We need the anticlockwise propeller (seen from above) of a 92 g quadcopter: 200,000 a year, and beginners will hit walls with it.

Datum is the top face of its acetal hub, on the rotor axis, z up. The hub is 3.8 mm round and 10.4 mm long, with two flats 3.1 mm apart over its top 4.8 mm and a pilot for a 1.4 x 5 mm screw with a 2.7 mm head. The pod's collar, with a 6.9 mm hole, surrounds the hub from z = -6.7 down. Beside the axis stands a motor cap, centred 13 mm out, 12 mm wide, top at z = -1.3.

The next rotor's axis is 140 mm away, and a guard rail stands 67 mm out. Hover is 0.226 N at about 5,400 rpm; the drive gives 4 mN m at 6,450 rpm at most.

Little power is available, 4 mN m at 6,450 rpm or 2.7 W, so I want a large, slow disc. 120 mm leaves 20 mm to the neighbour's disc and 7 mm to the rail.

Two broad blades do the work. The chord is widest near 18 mm radius and tapers to about 10 mm at the tip. The twist flattens outward: the trailing edge hangs about 7 mm low where the chord is widest and about 2 mm near the tip. The blades are 0.75 mm thick outside and 1.4 mm at the middle. In moulded PP they bend in a crash instead of snapping.

The motor cap sets the height. The propeller's top is at z = 8.8, so that the blades' lowest edge passes about 2 mm above the level of the cap's top. A 5.6 mm stem reaches down through the collar over the hub, and its socket copies the two flats with 0.08 mm of play. The screw's head sits deep in a 3.7 mm hole, on a 1.2 mm floor.

The model, in FreeCAD:

```python
"""Propeller A. Here z = 0 is the propeller's top, 8.8 above the hub's top face; the heights among the constants count from 31 below it."""

import math
import FreeCAD as App
import Part
from FreeCAD import Vector

DRAFT = 1
PROP_TOP, PROP_R = 31, 60
PROP_LEAD, PROP_HEEL, PROP_TIP, PROP_TIP_R = 5.3, (18, 13.3), (4.6, 5.2), 4
BLADE = ((0, 0, 1.4), (6, 1.6, 1.25), (12, 5.3, 1), (18, 7, 0.85), (24, 6.5, 0.8), (30, 5.6, 0.75), (36, 4.7, 0.75), (42, 3.9, 0.75), (48, 3.2, 0.75), (54, 2.6, 0.75), (60, 2.1, 0.75), (66, 1.8, 0.75))
STEM_D, STEM_FOOT, PROP_HOLE = 5.6, 14, 3.7
FINE_HOLE = 1.6
HUB_D, HUB_AF, HUB_Z, HUB_FLAT_Z, HUB_TOP = 3.8, 3.1, 11.8, 17.4, 22.2  # the hub's diameter, its width across the flats, and the heights of its foot, of the flats' lower end and of its top
PROP_SEAT = HUB_TOP + 1.2


def post(d, root, tip, draft=DRAFT):
    """A round boss or core pin, d across at its tip and wider by the draft toward its root."""
    height = abs(tip - root)
    return Part.makeCone(d / 2 + height * math.tan(math.radians(draft)), d / 2, height, Vector(0, 0, root), Vector(0, 0, tip - root))


def blade_sheet(top, bottom, width=16):
    """The twisted sheet that both blades are cut from, between two shares of its thickness."""
    sections = []
    for side, (r, fall, thick) in [*((-1, row) for row in BLADE[:0:-1]), *((1, row) for row in BLADE)]:
        taper = (PROP_HEEL[1] - PROP_TIP[1]) * min(max(r - PROP_HEEL[0], 0) / (PROP_R - PROP_HEEL[0]), 1)
        chord = PROP_LEAD + PROP_HEEL[1] - taper
        lines, curves = [], []
        for share in (top, bottom):
            points = []
            for y in (-width, 0, width):
                u = (PROP_LEAD - side * y) / chord
                z = -fall * (0.25 * u + 0.75 * u * u) - share * thick * (1 + (fall * u / chord) ** 2 / 2)
                points.append(Vector(side * r, y, z))
            a, m, b = points
            curve = Part.BezierCurve()
            curve.setPoles([a, m * 2 - (a + b) / 2, b])
            lines.append(points)
            curves.append(curve.toShape())
        sections.append(Part.Wire([curves[0], Part.makeLine(lines[0][2], lines[1][2]), curves[1], Part.makeLine(lines[1][0], lines[0][0])]))
    return Part.makeLoft(sections, True, False, False, 8)


def hub_body(play=0):
    """The propeller's hub from outside, with the two flats that drive it."""
    height = HUB_TOP - HUB_Z
    body = Part.makeCylinder((HUB_D + play) / 2, height, Vector(0, 0, HUB_Z))
    flat, z = (HUB_AF + play) / 2, HUB_FLAT_Z + 2 * play
    for y in (-flat - 2, flat):
        body = body.cut(Part.makeBox(4 * HUB_D / 2, 2, height, Vector(-HUB_D, y, z)))
    return body


hand = 1

blade = [(PROP_LEAD, -PROP_LEAD), (PROP_HEEL[0], -PROP_HEEL[1]), (PROP_R, -PROP_TIP[1]), (PROP_R, PROP_TIP[0])]
corners = [Vector(x, y, 2) for x, y in blade] + [Vector(-x, -y, 2) for x, y in blade]
plan = Part.Face(Part.makePolygon(corners + corners[:1])).extrude(Vector(0, 0, -14))
plan = plan.makeFillet(PROP_TIP_R, [e for e in plan.Edges if e.BoundBox.ZLength > 1 and abs(e.CenterOfMass.x) > PROP_R - 1])
plan = plan.makeFillet(2 * PROP_TIP_R, [e for e in plan.Edges if e.BoundBox.ZLength > 1 and abs(e.CenterOfMass.x) < PROP_HEEL[0] + 1])

prop = plan.common(blade_sheet(0, 1))
prop = prop.fuse(post(STEM_D, -BLADE[0][2] / 2, STEM_FOOT - PROP_TOP, draft=0.6)).removeSplitter()
prop = prop.cut(post(PROP_HOLE, 1, PROP_SEAT - PROP_TOP, draft=0.6))
down = Vector(0, 0, -PROP_TOP)
for tool in (hub_body(0.08), post(FINE_HOLE, PROP_SEAT, HUB_TOP)):  # socket with two flats
    prop = prop.cut(tool.translated(down))
prop = prop.cut(post(HUB_D, STEM_FOOT, STEM_FOOT + 0.35, draft=35).translated(down))
if hand < 0:
    prop = prop.mirror(Vector(0, 0, 0), Vector(0, 1, 0))

result = prop
Part.show(result)
```
